- Encloses the belt drive on the far side of a robot's upper arm, where people may lean on it.
- 100 a year; dry indoor use, IP30.
- Datum: the arm's middle plane and the shoulder axis, with the elbow axis at height 290 mm.
- Arm face: 74 mm out, with end radii of 65 mm at the shoulder and 59 mm at the elbow, a straight front and a hollow back.
- Motor pulley: 51 mm across, turning at height 140, its end 83.5 mm out. The elbow's pulley, at height 290, ends 82 mm out.
- M3 posts, all ending 86 mm out: at ±44 mm, heights 53 and 253, and at ±38 mm, heights 92 and 183.

The cover must stay off a pulley that turns only 2.5 mm behind it. A deeper cover would widen the arm, so I support the sheet instead.

It is a shallow tray of aluminium 6061-T6, milled from plate, with a 2.5 mm wall. The inside lies on the posts at 86 mm and the outside at 88.5. With the four corner posts alone, the free panel would be 200 mm high right over the motor's pulley. The four inner posts cut that to 91 × 76 mm round it, so the panel bends far less under a hand.

Thermoformed in ABS, it would still bend too much for someone who leans on it. Take 200 N in the middle, ABS at 2200 N/mm² (a plate stiffness of 3260 N mm), and all four sides of the 91 × 76 mm held: the panel would sink 0.0135 × 200 × 76² / 3260 = 4.8 mm, and the gap is 2.5 mm. Held only at its corners, it would sink more. Over the elbow's pulley, 4 mm behind the sheet, no post stands higher than 253 mm, so it could touch there too. So I chose aluminium: with the same 2.5 mm wall it is some 30 times as stiff, and sinks about 0.15 mm on the same sum. The cover weighs 0.36 kg, where ABS would weigh 0.14 kg.

That sum is too kind, as only the posts hold the sheet. So count just two crossed strips of the aluminium (70000 N/mm²), 30 mm wide and 119 mm from post to post, with 100 N each: they sink 100 × 119³ / (48 × 70000 × 39) = 1.3 mm, and the whole sheet sinks less. Over the elbow's pulley the rim comes to rest on the arm after 0.6 mm. One such strip, 118 mm from rim to rim and with all 200 N, then sinks 2.5 mm: 3.1 mm in all, and the gap is 4 mm. Its stress is 200 × 118 / (4 × 31) = 190 N/mm². The T6 temper yields only at about 240, so the sheet springs back; a soft aluminium could stay bent.

The sides lean in by 4° to match the cover on the arm's other side, and the outer edge has a 7 mm radius. The rim ends 0.6 mm from the arm's face. Eight holes of 3.4 mm are drilled in the same clamping as the outside is milled, which lets them match the posts. The cover needs no forming tool.

The part in CadQuery (millimetres):

```python
"""Far arm cover, milled from aluminium 6061-T6."""

import math
import cadquery as cq

UPPER_ARM = 290
CLEAR = {3: 3.4, 4: 4.5, 5: 5.5, 6: 6.6, 10: 11}
ARM_R, ARM_TIP_R, ARM_WAIST = 65, 59, (-52, 150)
ARM_OUT = 74
COVER_Y, COVER_WALL, COVER_EDGE, SEAM = 88.5, 2.5, 7, 0.6


def side(y):
    """The workplane at y, with x and z as its axes."""
    return cq.Workplane("XZ", origin=(0, y, 0))


def hull(a, ra, b, rb):
    """Where the two outer tangents touch circle a and circle b: (left on a, left on b, right on b, right on a), seen from a."""
    way, open_ = math.atan2(b[1] - a[1], b[0] - a[0]), math.acos((ra - rb) / math.dist(a, b))
    return [(c[0] + r * math.cos(way + s * open_), c[1] + r * math.sin(way + s * open_)) for c, r, s in ((a, ra, 1), (b, rb, 1), (b, rb, -1), (a, ra, -1))]


def grid(us, vs):
    return tuple((u, v) for u in us for v in vs)


COVER_POSTS = grid((-44, 44), (53, 253))
FAR_POSTS = COVER_POSTS + grid((-38, 38), (92, 183))  # four more support the sheet round the motor's pulley


def arm_outline(y):
    """Straight in front, hollowed behind."""
    tip = (0, UPPER_ARM)
    _, _, top, bottom = hull((0, 0), ARM_R, tip, ARM_TIP_R)
    back = (ARM_WAIST[0] ** 2 + ARM_WAIST[1] ** 2 - ARM_R ** 2) / (2 * (ARM_R + ARM_WAIST[0]))
    a, b = ARM_R + back, ARM_TIP_R + back
    z = (a * a - b * b + UPPER_ARM ** 2) / (2 * UPPER_ARM)
    x = -math.sqrt(a * a - z * z)
    low, high = (x * ARM_R / a, z * ARM_R / a), (x * ARM_TIP_R / b, UPPER_ARM + (z - UPPER_ARM) * ARM_TIP_R / b)
    return (
        side(y)
        .moveTo(*bottom)
        .lineTo(*top)
        .threePointArc((0, UPPER_ARM + ARM_TIP_R), high)
        .threePointArc((x + back, z), low)
        .threePointArc((0, -ARM_R), bottom)
        .close()
    )


def arm_cover_body(wall=0):
    """The outside of the upper arm cover; with wall, its inside."""
    root = ARM_OUT + SEAM
    outline = arm_outline(root)
    if wall:
        outline = outline.offset2D(-wall, "intersection")
    return (
        outline.extrude(-(COVER_Y - wall - root), taper=4)
        .faces(">Y")
        .edges()
        .fillet(COVER_EDGE - wall)
    )


holes = side(COVER_Y + 0.5).pushPoints(FAR_POSTS).circle(CLEAR[3] / 2).extrude(0.5 + COVER_WALL + 0.2)

result = arm_cover_body().cut(arm_cover_body(COVER_WALL)).cut(holes)
```
